Top half of the case of a bench shaker that chills and heats 24 tubes of 2 ml; 1,500 a year. Sizes in mm from the case's centre line at bench level, 151 behind its front (x right, y rear, z up).
- Lower shell: 211 × 298, joint at z = 125.5, falling to 60 in front. Its rim has a tongue 1.1 thick and 1.6 high, 1.9 in from the outside.
- Its 3.5 mm tapping screws rise from z = 116 at (±72, −80) and (±52, 116).
- Touch display on a 42° slope: glass 105.5 × 67, 10.5 deep, screws (±57, ±34) from its centre. A 157 × 84 film, 1 thick, frames it.
- A well, 141 × 85, passes through and circles (0, 33.5) at 1.5 radius. Its skirt, 157 × 99 inside, ends at z = 138.
- Spills and ethanol must stay off the mains parts inside, the rear fan (middle) and the inlet (right).

Mains parts lie under a surface that gets wet, so the shell must lead water away and resist flame. It is injection moulded in flame-rated PC-ABS with walls of about 3 mm.

The deck is sunk to z = 134. Round its 146 × 90 mm opening stands a kerb 4.5 mm high, which ends inside the skirt, so drips fall outside it. The well keeps at least (146 − 141) / 2 − 1.5 = 1 mm clear. A scupper at the rear left, 1 mm below the deck, drains away from fan and inlet. Even blocked, the deck holds about 14,000 mm² × 4.5 mm = 63 ml, more than the 48 ml in the tubes.

A raised rim round the film's recess is flush with the film, so a cloth does not catch its edge. The display's bosses stand upright and so leave the mould with the core; their pilot holes, square to the slope, are drilled afterwards. An outer lip 1.7 mm thick covers the lower shell's tongue.

The part in CadQuery (millimetres):

```python
"""Upper shell."""

from math import cos, radians, sin
import cadquery as cq

WALL = 3
LIP = 1.6
REBATE = 1.7
SEAM_GAP = 0.4
TOP = 149
DECK = 134
SEAM_Z = 125.5
SLOPE, SCREEN_Y, SCREEN_Z = 42, -102, 114.5
PANEL = cq.Plane((0, SCREEN_Y, SCREEN_Z), (1, 0, 0), (0, -sin(radians(SLOPE)), cos(radians(SLOPE))))


def on_slope(along, under):
    """y and z of a place so far up the front slope and so far under it."""
    return PANEL.toWorldCoords((0, along, -under)).toTuple()[1:]


def hood_row(front, rear, nose, nose_under, cheek, under, top, tail, nose_r, tail_r):
    """An outline that runs up the slope and on along the top: half widths, places on the slope, height, rear end, corners."""
    knee = (top - on_slope(0, under)[1]) / sin(radians(SLOPE))
    return on_slope(nose, nose_under), (front, *on_slope(cheek, under)), (rear, *on_slope(knee, under)), tail, nose_r, tail_r


SEAM = (-151, 60), (104.5, -119, 69.5), (105.5, -47, SEAM_Z), 147, 29, 10
SHOULDER = hood_row(104, 105, -67.5, 4.5, -28, 7.5, 140, 146.5, 29, 10)
CREASE = hood_row(95.5, 93, -56, 5, -31, 5, 142, 139, 23, 7)
PILLOW = hood_row(92, 90, -53, 0.5, -30, 0.5, 146.5, 135, 22, 5)
CROWN = hood_row(84, 88, -48, 0, -30, 0, TOP, 132, 18, 4)
KNEE, BOW = 11, 0.12
TRAY, TRAY_Y, TRAY_NOTCH = (171, 168), 40, 3.5
KERB, KERB_T, KERB_TOP = (146, 90), 1.5, 138.5  # stands inside the well's skirt, which sheds onto the deck
SCUPPER, SCUPPER_AT, SCUPPER_Z = (36, 60), (-64, 140), DECK - 1  # drains the deck to the rear, away from fan and inlet
FASCIA = (157, 84)
FASCIA_BOW = (2.5, 3.5)
FASCIA_R = 14
FASCIA_T = 1
GLASS = (105.5, 67)
DISPLAY_DEPTH = 10.5
DISPLAY_PILOT = 8.5


def pairs(*places):
    """Each place and its mirror image."""
    return [(side * x, *rest) for x, *rest in places for side in (-1, 1)]


TOWERS, TOWER_TOP = pairs((72, -80), (52, 116)), 116  # where the shells are screwed together
DISPLAY_HOLES = pairs((57, -34), (57, 34))
STACK_Y = 35
THROW = 1.5


def prism(size, radius, z, height, taper=0, at=((0, 0),)):
    """A rounded rectangle, or a circle of that diameter, extruded from z at each place; with taper it narrows on its way."""
    if radius:
        outline = cq.Sketch().rect(*size).vertices().fillet(radius)
    else:
        outline = cq.Sketch().circle(size / 2)
    one = cq.Workplane().placeSketch(outline).extrude(abs(height), taper=taper)
    if height < 0:
        one = one.rotate((0, 0, 0), (1, 0, 0), 180)
    solid = one.solids().val()
    return cq.Workplane(obj=cq.Compound.makeCompound([solid.moved(cq.Location((x, y, z))) for x, y in at]))


def grown(size, by):
    return size[0] + 2 * by, size[1] + 2 * by


def ring(row, inset=0, lift=0, tuck=0):
    """The control points of one outline of the case, span by span, moved inward and upward; the nose goes further in by tuck."""
    nose, cheek, knee, tail, nose_r, tail_r = row
    cheek, knee = (cq.Vector(*p) + cq.Vector(-inset, 0, lift) for p in (cheek, knee))
    nose = cq.Vector(0, nose[0], nose[1] + lift)
    nose = nose + cq.Vector(0, cheek.y - nose.y, cheek.z - nose.z).normalized() * (inset + tuck)
    back, rise = cq.Vector(0, cheek.y - nose.y, cheek.z - nose.z), (knee - cheek).normalized()
    nose_r, tail_r, corner = nose_r - inset, tail_r - inset, cq.Vector(knee.x, tail - inset, knee.z)
    bend = nose + back * BOW + cq.Vector(cheek.x - nose_r, 0, 0)
    brow = nose + cq.Vector(bend.x / 2, 0, 0)
    side, rear = corner - cq.Vector(0, tail_r, 0), corner - cq.Vector(tail_r, 0, 0)
    below, behind = knee - rise * KNEE, knee + cq.Vector(0, KNEE, 0)
    right = [[nose, brow, bend],
             [bend, bend + (bend - brow).normalized() * (nose_r * 0.6), cheek - rise * (back.Length * 0.5), cheek],
             [cheek, below], [below, knee, behind], [behind, side],
             [side, side + (corner - side) * 0.55, rear + (corner - rear) * 0.55, rear]]
    left = [[cq.Vector(-p.x, p.y, p.z) for p in span[::-1]] for span in right[::-1]]
    return [*right, [rear, left[0][0]], *left]


def level(spans, z):
    return [[cq.Vector(p.x, p.y, z) for p in span] for span in spans]


def curve(points):
    """The edge over a row of control points."""
    return cq.Edge.makeBezier(list(points)) if len(points) > 2 else cq.Edge.makeLine(*points)


def outline_wire(spans):
    return cq.Wire.assembleEdges([curve(span) for span in spans])


def patch(net):
    """The ruled surface between two rows of control points."""
    corners = [*net[0], *net[1][::-1]]
    if len(corners) == 4:
        a, b, c = (p - corners[0] for p in corners[1:])
        if abs(a.cross(b).dot(c)) < 1e-6:
            return cq.Face.makeFromWires(cq.Wire.makePolygon(corners, close=True))
    return cq.Face.makeRuledSurface(curve(net[0]), curve(net[1]))


def blend(band, steps=8):
    """The faces of a band of three outlines: the right half and the rear are lofted, the left half is their mirror image."""
    sections = []
    for step in range(steps + 1):
        v = step / steps
        spans = [
            [a * (1 - v) ** 2 + b * (2 * v * (1 - v)) + c * v ** 2 for a, b, c in zip(*net)]
            for net in zip(*(outline[:7] for outline in band))
        ]
        sections.append(outline_wire([*spans, [spans[-1][-1], spans[0][0]]]))
    # the face across the inside, from the left rear corner to the nose, only closes the loft
    faces = [face.copy() for face in cq.Solid.makeLoft(sections).Faces() if face.Center().x > -1]
    return faces + [face.mirror("YZ") for face in faces if face.Center().x > 1]


def flat(spans):
    return cq.Face.makeFromWires(outline_wire(spans))


def cap(spans):
    """Closes an outline: one flat face, or slope, knee and top."""
    if abs(spans[0][0].z - spans[6][0].z) < 1e-6:
        return [flat(spans)]
    return [flat([*spans[:3], [spans[3][0], spans[9][-1]], *spans[10:]]),
            patch([spans[3], spans[9][::-1]]),
            flat([*spans[4:9], [spans[9][0], spans[3][-1]]])]


def skin(*bands):
    """A solid lofted band by band. A band of two outlines is ruled; one of three is blended toward the middle one."""
    faces = [*cap(bands[0][0]), *cap(bands[-1][-1])]
    for band in bands:
        faces += blend(band) if len(band) == 3 else [patch(net) for net in zip(*band)]
    return cq.Solid.makeSolid(cq.Shell.makeShell(faces))


def ruled(*rings):
    return list(zip(rings, rings[1:]))


def hood(depth, lift):
    """The upper shell's bands from the crown to the seam, so deep in its wall."""
    crease = ring(CREASE, depth * 0.3, -depth * 1.2, depth * 0.8)
    return [(ring(CROWN, depth * 0.3, -depth * 1.2, depth), ring(PILLOW, depth * 0.4, -depth * 1.1, depth), crease),
            (crease, ring(SHOULDER, depth, -depth * 1.1), ring(SEAM, depth, lift))]


def backward(bands):
    return [band[::-1] for band in bands[::-1]]


def fascia_outline(grow=0, z=0):
    """Barrel-sided, with round corners."""
    x, y = FASCIA[0] / 2 + grow, FASCIA[1] / 2 + grow
    cx, cy = x - FASCIA_BOW[0], y - FASCIA_BOW[1]
    return (
        cq.Sketch()
        .arc((cx, -cy), (x, 0.0), (cx, cy))
        .arc((cx, cy), (0.0, y), (-cx, cy))
        .arc((-cx, cy), (-x, 0.0), (-cx, -cy))
        .arc((-cx, -cy), (0.0, -y), (cx, -cy))
        .assemble()
        .vertices()
        .fillet(FASCIA_R + grow)
        .moved(cq.Location((0, 0, z)))
    )


def tray(grow):
    """The sunk deck with its lowered rear rim and its scupper, grown by so much."""
    return (
        prism(grown(TRAY, grow), 6 + grow, TOP + 1, DECK - grow - TOP - 1, 3, [(0, TRAY_Y)])
        .faces("<Z").edges().fillet(3 + grow)
        .union(prism(grown((TRAY[0] - 3, 60), grow), 2 + grow, TOP + 1, -TRAY_NOTCH - grow - 1, 10, [(0, CROWN[3])]))
        .union(prism(grown(SCUPPER, grow), 3 + grow, TOP + 1, SCUPPER_Z - grow - TOP - 1, 3, [SCUPPER_AT]))
    )


drilled = True

rim = ruled(ring(SEAM, 0, SEAM_GAP), ring(SEAM, REBATE, SEAM_GAP), ring(SEAM, REBATE, LIP), ring(SEAM, WALL, LIP))
under_tray, deck, middle = tray(WALL), tray(0), [(0, STACK_Y - THROW)]

inside = (
    under_tray
    .union(prism(8, 0, TOP, TOWER_TOP - TOP, 0.8, TOWERS))
    .intersect(cq.Workplane(obj=skin(*hood(WALL / 2, LIP), (ring(SEAM, WALL / 2, LIP), level(ring(SEAM, WALL / 2), 0)))))
)

bosses = cq.Workplane()  # upright, so that they draw with the core
for x, along in DISPLAY_HOLES:
    y, z = on_slope(along, DISPLAY_DEPTH)
    bosses = bosses.union(prism((6.5, 11), 3, z + 16, -22, 1, [(x, y - 2.5)]))
bosses = bosses.intersect(
    cq.Workplane(PANEL).workplane(offset=-DISPLAY_DEPTH).rect(200, 200).extrude(DISPLAY_DEPTH - 1)
)

bezel = cq.Workplane().placeSketch(fascia_outline(6.5, -1.2), fascia_outline(3.5, FASCIA_T)).loft(ruled=True)

seat = (
    cq.Workplane()
    .placeSketch(fascia_outline(0.3), fascia_outline(2.8, 2 * FASCIA_T))
    .loft(ruled=True)
    .union(prism(grown(GLASS, 0.4), 0.5, 1, -DISPLAY_DEPTH))
)
if drilled:
    seat = seat.union(prism(2.3, 0, -DISPLAY_DEPTH, DISPLAY_PILOT, at=DISPLAY_HOLES))

shell = (
    cq.Workplane(obj=skin(*hood(0, SEAM_GAP), *rim, *backward(hood(WALL, LIP))))
    .union(inside)
    .cut(deck)
    .union(prism(grown(KERB, KERB_T + 0.2), 7, DECK, KERB_TOP - DECK, 1, middle))
    .cut(prism(KERB, 5.3, KERB_TOP, DECK - WALL - KERB_TOP, 1, middle))
    .union(cq.Workplane(obj=bezel.val().moved(cq.Location(PANEL))))
    .union(bosses)
    .cut(cq.Workplane(obj=seat.val().moved(cq.Location(PANEL))))
    .cut(prism(2.8, 0, TOWER_TOP, 14, at=TOWERS))
)

result = shell
```
